An encoder reads a glass disc and a small magnet at the tail of a motor shaft. Design the piece that carries both. Datum: the tail's end face, rearward positive.

- Tail: 9.99 mm across, 5.5 long, then a shoulder 19.9 across. An M4 thread runs into its end.
- A 2 mm pin stands out of the shoulder at radius 7, up to -3.5; it sets the angle.
- Glass disc: 44 outside, 16 bore, 1 thick, front face at 0. It is trued under a microscope to its track, then bonded.
- Ring magnet: 15 outside, 8.5 bore, 3 thick, front face at 2; sensors read it from behind, so its field must not be shunted.
- Clamping screw: M4, non-magnetic stainless steel 304, head 7.6 across and 2.2 high.
- 3000 rpm; up to about 100 °C. 30,000 a year.

Non-magnetic and light, aluminium 6061-T6 leaves the magnet's field alone. The piece is turned from bar, with bore and disc pilot cut in one chucking so that they run true.

The 10 mm bore is 5 deep and ends on the tail's end face. The M4 screw clamps the 2.8 mm of metal beyond it, so the hub's seat is that face, and its front stays 0.5 clear of the shoulder.

A flange 26 across and 2 thick carries the glass, level with the tail's end. The pilot is 15.8, which gives the disc 0.2 mm of play. That allows truing, and covers the 16 × 14e-6 × 80 = 0.02 mm by which warm aluminium outgrows the glass.

An 8.4 mm boss centres the magnet, and the screw's head sits inside the magnet's bore. A slot 2.05 wide and 2 deep, milled into one side of the front, takes the pin.

CAD program (FreeCAD, mm):

```python
"""Encoder hub. Its bore and the disc's pilot run true to each other; the shaft's drive pin stands in its slot.

z = 0 is the hub's front face, 5 ahead of the tail's end face, and z points rearward. TAIL_END and the names that end in _AT are distances behind the motor's flange face.
"""

import FreeCAD as App
import Part
from FreeCAD import Vector

LEAD_IN = 0.5
CLEARANCE = {3: 3.4, 4: 4.5, 6: 6.6}  # ISO 273 medium
GLUE = 0.05
TAIL_END = 167.5
TAIL_SEAT_D = 10
DRIVE_PIN_OUT = 2
DRIVE_SLOT_W = 2.05
CODE_HUB_AT, CODE_HUB_L, CODE_HUB_D, CODE_FLANGE_D, CODE_FLANGE_T, CODE_BOSS_H = 162.5, 7.8, 15.8, 26, 2, 0.8
CODE_DISC_AT = 167.5
CODE_MAGNET = (8.5, 15, 3)


def half_section(points):
    """A profile of (radius, z) points, to revolve."""
    corners = [Vector(r, 0, z) for r, z in points]
    return Part.Face(Part.makePolygon(corners + corners[:1]))


def step_down(large, small, at):
    return [(large / 2, at - LEAD_IN), (large / 2 - LEAD_IN, at), (small / 2, at)]


CODE_FLANGE_TOP, CODE_BORE_DEPTH = CODE_DISC_AT - CODE_HUB_AT, TAIL_END - CODE_HUB_AT
CODE_HUB_TOP, CODE_BOSS_D = CODE_HUB_L - CODE_BOSS_H, CODE_MAGNET[0] - 2 * GLUE
CODE_HUB_OUTSIDE = [(CODE_HUB_D / 2 - LEAD_IN, 0), (CODE_HUB_D / 2, LEAD_IN), (CODE_HUB_D / 2, CODE_FLANGE_TOP - CODE_FLANGE_T), (CODE_FLANGE_D / 2, CODE_FLANGE_TOP - CODE_FLANGE_T),
                    (CODE_FLANGE_D / 2, CODE_FLANGE_TOP), (CODE_HUB_D / 2, CODE_FLANGE_TOP), *step_down(CODE_HUB_D, CODE_BOSS_D, CODE_HUB_TOP), (CODE_BOSS_D / 2, CODE_HUB_L)]
CODE_HUB_INSIDE = [(CLEARANCE[4] / 2, CODE_HUB_L), (CLEARANCE[4] / 2, CODE_BORE_DEPTH), (TAIL_SEAT_D / 2, CODE_BORE_DEPTH), (TAIL_SEAT_D / 2, LEAD_IN), (TAIL_SEAT_D / 2 + LEAD_IN, 0)]

hub = half_section(CODE_HUB_OUTSIDE + CODE_HUB_INSIDE).revolve(Vector(0, 0, 0), Vector(0, 0, 1), 360)
hub = hub.cut(Part.makeBox(DRIVE_SLOT_W, CODE_HUB_D, DRIVE_PIN_OUT, Vector(-DRIVE_SLOT_W / 2, 0, 0)))

result = hub
Part.show(result)
```
